- Need: a drawer's stainless top must be held down without any hole in its surface. One of these parts sits under each side of the top and is screwed to the drawer's side wall from outside.
- Datum: the top's underside, the inside face of the side wall, and the midpoint between the wall's two screw slots.
- Slots: 180 mm apart, centred 9 mm below the top. Each is 3.4 mm wide and 5 mm high, for M3 screws, so that the top can settle before they are tightened.
- Room: 112 mm ahead of the midpoint, 116 mm behind it, 43 mm inward from the wall.
- The top goes in from above, past the wall. Once it is on, nobody can reach inside.
- Load: foam under the top's edge, squeezed from 3 to 2 mm, pushes it up. A pressing hand is carried by the glass's bed.
- Buffer and ethanol may creep in.
- 1600 a year, two per drawer.

An angle does the job: one leg is spot-welded under the top, the other hangs beside the wall and takes the screws. Both are 16 mm wide, and the rail is 200 mm long, 10 mm beyond each screw. It is laser-cut from 1.5 mm 304 stainless and bent once. Being the same alloy as the top, it welds to it readily and needs no coating.

The inside is closed when the screws go in, so the threads are nuts pressed into the hanging leg beforehand. They must be the hardened kind made for stainless sheet, as ordinary steel ones don't grip in 304. Their holes lie 9 mm below the top, in line with the slots, where a 6.3 mm nut clears the inside of the bend by almost 3 mm.

The rail's outer face stands 0.3 mm off the wall, so that the top drops in freely and the screws close the gap. Once tightened, the screws hold the top down against the foam. The rail is symmetrical, so one part fits both sides.

The model, in build123d:

```python
"""Frame rail. x = 0 is its outer face, 0.3 mm inward of the wall's inside face."""

from math import copysign
from build123d import *

UP = (0, 0, 1)
BACK = (0, 1, 0)
RIGHT = (1, 0, 0)
SIDES = (-1, 1)
CUT = Mode.SUBTRACT
UNDER = (Align.CENTER, Align.CENTER, Align.MAX)
T = 1.5
M = T / 2  # from a face to the middle of the sheet
CLINCH_M3 = 4.2


def at(point, way=UP, along=None):
    """A seat at that point, whose z looks the given way."""
    return Plane(point, x_dir=along, z_dir=way).location


RAIL_HOLES = [at((0, s * 90, -9), RIGHT, BACK) for s in SIDES]


def bent(plane, middle, start, end, t=T, radius=None):
    """Sheet folded along its middle line, from start to end along the plane's axis."""
    way = copysign(1, sum(plane.z_dir))
    with BuildPart() as sheet:
        with BuildSketch(plane.offset(way * start)):
            with BuildLine():
                FilletPolyline(*middle, radius=radius or 1.5 * t)
            trace(line_width=t)
        extrude(amount=way * (end - start))
    return sheet.part


def drill(seats, d, depth=8):
    with Locations(*seats):
        Cylinder(d / 2, depth, align=UNDER, mode=CUT)


with BuildPart() as rail:
    add(bent(Plane.XZ, [(-16, -M), (-M, -M), (-M, -16)], -100, 100))
    drill(RAIL_HOLES, CLINCH_M3)

result = rail.part
```
